The drive hood of a press slides from the rear over a fixed front panel of 1.9 mm sheet. So thin an edge neither guides the hood nor stays flat, and a frame on the panel's rear face is to do both.

Sizes are up from the tray and sideways from the middle.
- Panel: 705.4 mm wide up to 771.6, then sloping to 397.5 wide at 1013; corner radius 2.4 mm.
- Hood: its inside runs 0.4 mm outside the panel's edge, and its front end comes level with the panel's front face.
- The hood's feet, 1.9 mm thick, turn in 32 mm along the tray and must slide past.
- Screw heads on the panel, 10 mm across, sit 314 aside, at 508 and 588 up.
- Load: knocks from the hood as it is pushed on.
- One per press, 60 presses a year.

The hood needs a longer overlap than the panel's 1.9 mm. A rim of 9.53 mm plate behind it makes 11.4 mm, so the hood stays guided even if it stops a few millimetres short.

The rim is an arch whose outer edge follows the panel exactly, as any step would use up the 0.4 mm of play. I laser-cut it in one piece from S235. Bars joined at the corners would have to be set to that same outline by hand. It is welded to the panel, and both are powder-coated together.

The arch is 22 mm wide. Its inner edge lies 330.7 mm from the middle, and the screw heads end at 319, so nearly 12 mm remain for a tool.

It is open at the bottom. Both legs end 2.3 mm above the tray, and the hood's 1.9 mm feet slide under them with 0.4 mm to spare. A bar across the tray would have to clear the feet as well.

The model, in FreeCAD:

```python
"""Front rim, laid flat: x is sideways from the middle, y is up from the tray, and the face z = 0 lies on the panel."""

import FreeCAD as App
import Part
from FreeCAD import Vector

Z = Vector(0, 0, 1)
STOUT = 1.9
PLATE_10 = 9.53
PLATE_13 = 12.7
TRAY_Z = 880
HOOD_HALF, HOOD_TOP_HALF, HOOD_SHOULDER_Z, HOOD_TOP_Z = 355, 200, 1665, 1908
HOOD_Z = TRAY_Z + PLATE_13
HOOD_FLANGE = 32
HOOD_RIM = 22
HOOD_PLAY = 0.4  # the hood slides off its front to the rear, and leaves the drive open to a hoist


def mirrored(half):
    """An outline from its half at positive x."""
    return half + [Vector(-p.x, p.y, 0) for p in reversed(half)]


def inset(line, by):
    """The open line moved to its left."""
    lefts = [Z.cross(b - a).normalize() for a, b in zip(line, line[1:])]
    return [p + (a + b) * (by / (1 + a.dot(b))) for p, a, b in zip(line, lefts[:1] + lefts, lefts + lefts[-1:])]


HOOD_LINE = mirrored([
    Vector(HOOD_HALF - HOOD_FLANGE, 0, 0),
    Vector(HOOD_HALF, 0, 0),
    Vector(HOOD_HALF, HOOD_SHOULDER_Z - HOOD_Z, 0),
    Vector(HOOD_TOP_HALF, HOOD_TOP_Z - HOOD_Z, 0),
])
HOOD_SPIGOT = inset(HOOD_LINE, STOUT + HOOD_PLAY)[1:-1]


def rim_outline(outside):
    return outside + inset(outside, HOOD_RIM)[::-1]


corners = rim_outline(HOOD_SPIGOT)
rim = Part.Face(Part.makePolygon(corners + corners[:1])).extrude(Z * PLATE_10)

# The upright edges at the outside corners
middles = [p + Z * (PLATE_10 / 2) for p in HOOD_SPIGOT]
edges = [e for e in rim.Edges if any((e.CenterOfMass - m).Length < 0.01 for m in middles)]
result = rim.makeFillet(STOUT + 0.5, edges)
Part.show(result)
```
